Grey claws are wanted for the left hind foot of a red toy dragon, as one piece that a child pushes into the foot.

Take as the datum the point on the foot front's inner edge that is 1.2 mm above its lower corner.

- The foot's front is flat and upright, about 12.6 mm wide.
- It has a notch, open toward the body, 6.7 mm deep from front to back and 3.2 mm high, starting 0.4 mm above the datum.
- From the notch's outer wall, 3 mm outward, a socket for a 2.4 mm pin runs 6 mm further outward. Its centre is 4.6 mm behind the front and 2 mm up.
- The piece may spread 14 mm across and reach 12 mm ahead.
- Tips must be blunt, for children from eight.
- 50,000 a year.

The notch opens sideways, so the piece slides in from the body's side, and its pin must point outward across the foot. The tongue is 6.4 mm long and 2.8 high, with 0.2 mm free above and below. The pin does the holding: 2.4 mm across, it goes 3.3 mm past the tongue into the socket.

Four separate claws would each need a joint. A bar 4.2 mm high joins them instead, and its back lies against the foot. The claws reach about 9, 8, 5 and 3 mm ahead from the inner side outward. Each is 2.6 mm wide at its base and narrows to an end a little over 1 mm wide. Seen from the side, a plain end would not be blunt: top and underside would meet in a bare edge, at about 64 degrees on the longest claw, just where the mould parts and can leave flash. Each tip is therefore rounded to a radius of 0.5 mm in that view, and the parting line rises 0.5 mm there to the front of the round.

ABS is moulded in grey, with no painting. The mould parts along the claws' undersides, up to the fronts of their tips, and steps up 2 mm to the pin's centre, so pin and claws release without a slide.

The part in FreeCAD (millimetres):

```python
"""Left hind claws."""

import math
import FreeCAD as App
import Part
from FreeCAD import Vector

SHALLOW = 3  # faces to this depth need no draft
LEAD = 0.3  # lead-in chamfer
SMALL_PEG = 2.4
TOES = ((13.5, 73.2), 0, 26, 0.6)
HIND_CLAWS = [(1.2, 8.5, 6), (5, 7.6, 6), (8.8, 4.6, 5.2), (11.6, 2.6, 4.4)]
TONGUE = (6.4, 3, 2.8)  # of a claw into its foot
TIP_R = 0.5  # of a claw's tip, seen from the side; the mould parts at its front


def outline(points, inset=0):
    """A convex, counterclockwise polygon of (x, y) or (x, y, corner radius), moved inward by inset."""
    corners = [Vector(p[0], p[1], 0) for p in points]
    runs = []
    for k, corner in enumerate(corners):
        u = (corner - corners[k - 1]).normalize()
        v = (corners[(k + 1) % len(corners)] - corner).normalize()
        turn = math.atan2(u.cross(v).z, u.dot(v))
        corner = corner + Vector(0, 0, 1).cross(u + v) * (inset / (1 + u.dot(v)))
        if len(points[k]) > 2:
            r = points[k][2] - inset
            reach = r * math.tan(turn / 2)
            middle = corner + (v - u).normalize() * (r / math.cos(turn / 2) - r)
            runs.append([corner - u * reach, middle, corner + v * reach])
        else:
            runs.append([corner])
    edges = []
    for run, after in zip(runs, runs[1:] + runs[:1]):
        if len(run) > 1:
            edges.append(Part.Arc(*run).toShape())
        edges.append(Part.LineSegment(run[-1], after[0]).toShape())
    return Part.Wire(edges)


def drafted(points, height, draft):
    """The outline extruded up from z = 0, narrowing toward its top."""
    top = outline(points, height * math.tan(math.radians(draft)))
    top.translate(Vector(0, 0, height))
    return Part.makeLoft([outline(points), top], True, True)


rows = HIND_CLAWS
lift = TOES[3]

length, wide, high = TONGUE

claws = []
for y, reach, rise in rows:
    back, foot, tip = Vector(0, 0, rise), Vector(0, 0, 0), Vector(-reach - 0.6, 0, 0)
    profile = Part.Face(Part.Wire([
        Part.Arc(back, Vector(-reach * 0.66, 0, rise * 0.68), tip).toShape(),
        Part.LineSegment(tip, foot).toShape(),
        Part.LineSegment(foot, back).toShape(),
    ]))
    side = profile.extrude(Vector(0, -30, 0))
    side = side.makeFillet(TIP_R, [e for e in side.Edges if e.CenterOfMass.x < tip.x + 0.01])
    plan = drafted([(1, -y - 1.3), (1, 1.3 - y), (-reach * 0.5, 1.3 - y, 8), (-reach - 1, 0.4 - y),
                    (-reach - 1, -0.4 - y), (-reach * 0.5, -y - 1.3, 8)], rise + 1, 2)
    claws.append(plan.common(side))

y0, y1 = -rows[-1][0], -rows[0][0]
bar = drafted([(-2, y0), (0.5, y0), (0.5, y1), (-2, y1)], high + 1.4, 1.4)
piece = bar.multiFuse(claws).removeSplitter()

front = [(-0.1, -1), (-0.1, lift), (-0.2, 9), (2, 9), (2, -1), (-0.1, -1)]
pocket = Part.Face(Part.makePolygon([Vector(x, 2, z) for x, z in front])).extrude(Vector(0, -22, 0))
piece = piece.cut(pocket)

tongue = Part.makeBox(length + 0.6, wide - 0.2, high, Vector(-0.6, -wide, lift))

# A pin with a lead-in at its tip
x, z = length - 1.8, high / 2 + lift
root, shoulder = wide - 0.2, wide + SHALLOW
down = Vector(0, -1, 0)
pin = Part.makeCylinder(SMALL_PEG / 2, shoulder - root, Vector(x, -root, z), down)
lead_in = Part.makeCone(SMALL_PEG / 2, SMALL_PEG / 2 - LEAD, LEAD, Vector(x, -shoulder, z), down)

result = piece.multiFuse([tongue, pin.fuse(lead_in)]).removeSplitter()
Part.show(result)
```
